- Holds a screw-on plastic cap over a motor, on top of a cooker's arm, and keeps steam and wiping water out of the joint.
- Datum: the motor's axis and the arm's upper face.
- Arm: 1.5 mm stainless 304 sheet with a 73 mm hole.
- Cap: 85 mm outside at its foot, which stands on the datum. Inside, a lead-in that narrows from 80.7 to 79.5 mm over the first 1.4 mm, a plain bore of 79.5 mm up to 6 mm, then an M76 × 1.5 thread from 8 to 17 mm.
- Fitters reach down through the middle to screws and an earth terminal, which take up a radius of 34 mm.
- The cap is tightened by hand and weighs little.
- 1,500 a year; once fitted, it stays on the arm for good.

The collar is permanent and sits on stainless sheet, so it is turned from 304 tube and welded on.

A spigot of 72.6 mm drops 3 mm into the arm's hole and centres the collar for welding. The weld runs all round it on the sheet's underside, where 1.5 mm of the spigot stands out: there it stops water that creeps under the land, and keeps clear of the cap. The 70 mm bore leaves 1 mm round the fitter's working space.

The lowest 5.5 mm is a land of 78.5 mm, which leaves 0.5 mm all round in the cap's plain bore. Its groove is 2.6 mm wide, with a floor of 76 mm, for an O-ring of 2 mm cord. The gap to the cap is (79.5 − 76) / 2 = 1.75 mm, so the cord is squeezed by 12%. That seals, and a hand can still turn the cap.

Above the land a relief of 73.7 mm lets the threading tool run out. The M76 × 1.5 thread follows, from 8 to 15.5 mm, with a 1 mm chamfer on top that helps the cap to start straight.

CAD program (build123d, mm):

```python
"""Cap collar. Its origin is on the arm's top."""

from build123d import *

CAP_OPENING = 73
CAP_D = 85
CAP_THREAD = 76
CAP_THREAD_Z = (8, 15.5)
SOCKET_D = 78.5
SOCKET_BORE = 70
SOCKET_LAND = 5.5
SOCKET_SPIGOT = 3
RING_Z = 3
RING_GROOVE = 2.6


def outline(points, plane=Plane.XY):
    """A sketch through corners (x, y), or (x, y, radius) where they are round."""
    with BuildSketch(plane) as sketch:
        with BuildLine():
            Polyline(*[p[:2] for p in points], close=True)
        make_face()
        for x, y, radius in (p for p in points if len(p) == 3):
            fillet(sketch.vertices().sort_by_distance((x, y, 0))[0], radius)
    return sketch.sketch


SOCKET_TOP = [(CAP_THREAD / 2 - 1, CAP_THREAD_Z[1]), (CAP_THREAD / 2, CAP_THREAD_Z[1] - 1), (CAP_THREAD / 2, SOCKET_LAND), (SOCKET_D / 2 - 0.4, SOCKET_LAND), (SOCKET_D / 2, SOCKET_LAND - 0.4), (SOCKET_D / 2, 0)]
SOCKET_FOOT = [(CAP_OPENING / 2 - 0.6, -SOCKET_SPIGOT), (CAP_OPENING / 2 - 0.2, 0.4 - SOCKET_SPIGOT), (CAP_OPENING / 2 - 0.2, 0)]
SOCKET_RELIEF = CAP_THREAD - 2.3

with BuildPart() as collar:
    revolve(outline([(SOCKET_BORE / 2, CAP_THREAD_Z[1]), *SOCKET_TOP, *SOCKET_FOOT[::-1], (SOCKET_BORE / 2, -SOCKET_SPIGOT)], Plane.XZ), Axis.Z)
    for d, low, high in ((CAP_THREAD, RING_Z - RING_GROOVE / 2, RING_Z + RING_GROOVE / 2), (SOCKET_RELIEF, SOCKET_LAND, CAP_THREAD_Z[0] + 0.1)):  # the O-ring's groove; the thread's relief
        revolve(outline([(d / 2, low), (CAP_D / 2, low), (CAP_D / 2, high), (d / 2, high)], Plane.XZ), Axis.Z, mode=Mode.SUBTRACT)

result = collar.part
```
